Hot food pours from a tipping drum into a pan, and the pan needs a removable surface to stand on inside a wash basin.

Datum: the basin's inner left front corner, at the level of its two ledges.
- The basin is 430 mm wide inside. A strainer of its own begins 400 mm back. It stands loose on the same ledges and lifts out; the basin's floor is 40 mm below them there.
- The ledges run along both side walls, each 16 mm wide, from 18 to 627 mm back.
- The pan is 325 x 265 x 65 mm and weighs 5 kg when full (50 N).
- Over this surface the drum swings as low as 124 mm above the ledges, and the pan must pass below it.
- It must not slide about, must lift out by hand for washing and must not hold dirty water.
- Hot splashes, salt and detergent daily. Yearly need: 300.

Upturned edges would make a tray that holds water, so the edges turn down. The result is a flat top of 424 x 394 mm with an 18 mm flange on all four sides, folded from 0.8 mm stainless 304 after laser cutting.

It leaves 3 mm to the basin's side walls, its front wall and the strainer. That is too little for it to slide off a ledge, but also too little for a finger. So the strainer is lifted out first, and then the table by its rear edge, which has 40 mm below it for the hand. The laser-cut edges are deburred for this.

The side flanges stand on the ledges, and the front and rear ones act as beams between them. With 50 N in the middle, the moment is 50 x 424 / 4 = 5,300 N·mm. The two flanges alone have a section modulus of 86 mm³, which gives about 61 MPa even without the top's help.

The top is 18 mm above the ledges, so a 65 mm pan ends 41 mm below the drum's swing. At the corners one flange covers the end of the next, with a small gap and no weld.

The part in CadQuery (millimetres):

```python
"""Receiving table, drawn upside down: its top lies at z = 0 and the flanges rise from it.
The origin is its rear left corner as fitted, 3 mm to the right of the datum, 397 mm back and 18 mm up; y runs to the front."""

import math

import cadquery as cq

THIN = 0.8
TRAY_W, TABLE_Y, TABLE_H = 424, (53, 447), 18  # TABLE_Y: front and rear edge, counted from the machine's front, 50 mm ahead of the datum

depth = TABLE_Y[1] - TABLE_Y[0]
bend = 2 * THIN  # outside radius; the inside radius is THIN


def flange(length, ear):
    """A side of the tray along x, centred on x = 0, with its outer face at y = 0. Ears lengthen the wall beyond the bend to close the corners."""
    s = math.sqrt(0.5)
    fold = (
        cq.Workplane("YZ")
        .moveTo(bend, 0)
        .threePointArc((bend - bend * s, bend - bend * s), (0, bend))
        .lineTo(THIN, bend)
        .threePointArc((bend - THIN * s, bend - THIN * s), (bend, THIN))
        .close()
        .extrude(length / 2, both=True)
    )
    wall = (
        cq.Workplane("XY", origin=(0, 0, bend))
        .box(length + 2 * ear, THIN, TABLE_H - bend, centered=(True, False, False))
    )
    return fold.union(wall)


# The rear and front flanges cover the ends of the side flanges, which stand 0.2 mm behind them
rear = flange(TRAY_W - 2 * bend, bend).translate((TRAY_W / 2, 0, 0))
left = (
    flange(depth - 2 * bend, THIN - 0.2)
    .rotate((0, 0, 0), (0, 0, 1), -90)
    .translate((0, depth / 2, 0))
)

table = (
    cq.Workplane("XY", origin=(bend, bend, 0))
    .box(TRAY_W - 2 * bend, depth - 2 * bend, THIN, centered=False)
)
for side in (rear, left):
    opposite = side.rotate((TRAY_W / 2, depth / 2, 0), (TRAY_W / 2, depth / 2, 1), 180)
    table = table.union(side).union(opposite)

result = table
```
